Behind a round port on the front of a milling head, oil runs over a pair of gears. The operator opens the port now and then to check the flow.

- Port: flat upright face of grey iron, 110 across, with a 66 mm opening in its middle. The iron round the opening may be drilled and tapped.
- A nitrile gasket, 66 inside, 108 outside and 1 thick, lies between. It should be squeezed to about 0.8 all round.
- Inside: splashing oil without pressure, up to 70 °C.
- Outside: coolant and chips.
- It must not open without a tool, because gears turn behind it.
- We build 60 heads a year, with one port each, and would rather not pay for a pattern for such a small piece.

With no pressure behind it, the cover only has to squeeze its gasket evenly. A flat disc does that, 110 across like the port's face and 8 thick, so it stays stiff between its screws.

Five M6 screws sit on a 90 circle, 53 mm apart. They run through the gasket's band, and each 6.6 mm hole keeps about 9 mm of width toward the opening and 6 mm toward the rim. Their sockets need a key, so the gears stay guarded.

The disc is turned from a slice of continuously cast grey iron bar, which needs no pattern. The holes are drilled in a jig and the cover is painted. Its outer edge is rounded to 3 mm, and the edge on the gasket side has a 0.5 chamfer.

The model, in build123d:

```python
"""Inspection cover."""

from build123d import *

CLEARANCE = {4: 4.5, 6: 6.6, 8: 9, 12: 13, 16: 16.5}
COUNTERBORE = {4: 8, 6: 11, 8: 14, 12: 20}
INSPECTION_D = 110
INSPECTION_T = 8
INSPECTION_CIRCLE = 90
INSPECTION_SCREWS = 5
DOWN = (Align.CENTER, Align.CENTER, Align.MAX)
CUT = Mode.SUBTRACT


def bolt_circle(d, count, start=0):
    return [Rot(0, 0, start + 360 * k / count) * Pos(d / 2, 0) for k in range(count)]


INSPECTION_HOLES = bolt_circle(INSPECTION_CIRCLE, INSPECTION_SCREWS, 180)


def outline(plane, *corners):
    """A closed outline. A third number rounds that corner, or chamfers it if negative."""
    with BuildSketch(plane) as sketch:
        with BuildLine():
            Polyline(*[corner[:2] for corner in corners], close=True)
        make_face()
        for u, v, size in [corner for corner in corners if len(corner) == 3]:
            vertex = sketch.vertices().sort_by_distance((u, v, 0))[0]
            if size > 0:
                fillet(vertex, size)
            else:
                chamfer(vertex, -size)
    return sketch.sketch


def turned(*corners, zero=0):
    """Half the section of a round piece, as (diameter, height); the height 'zero' becomes the piece's origin."""
    return outline(Plane.XZ, *[(d / 2, z - zero, *edge) for d, z, *edge in corners])


def bore(d, depth):
    Cylinder(d / 2, depth, align=DOWN, mode=CUT)


def screw_hole(d, depth, sink=0):
    bore(CLEARANCE[d], depth)
    if sink:
        bore(COUNTERBORE[d], sink)


with BuildPart() as cover:
    revolve(turned((0, 0), (INSPECTION_D, 0, 3), (INSPECTION_D, -INSPECTION_T, -0.5), (0, -INSPECTION_T)))
    with Locations(*INSPECTION_HOLES):
        screw_hole(6, INSPECTION_T)

result = cover.part
```
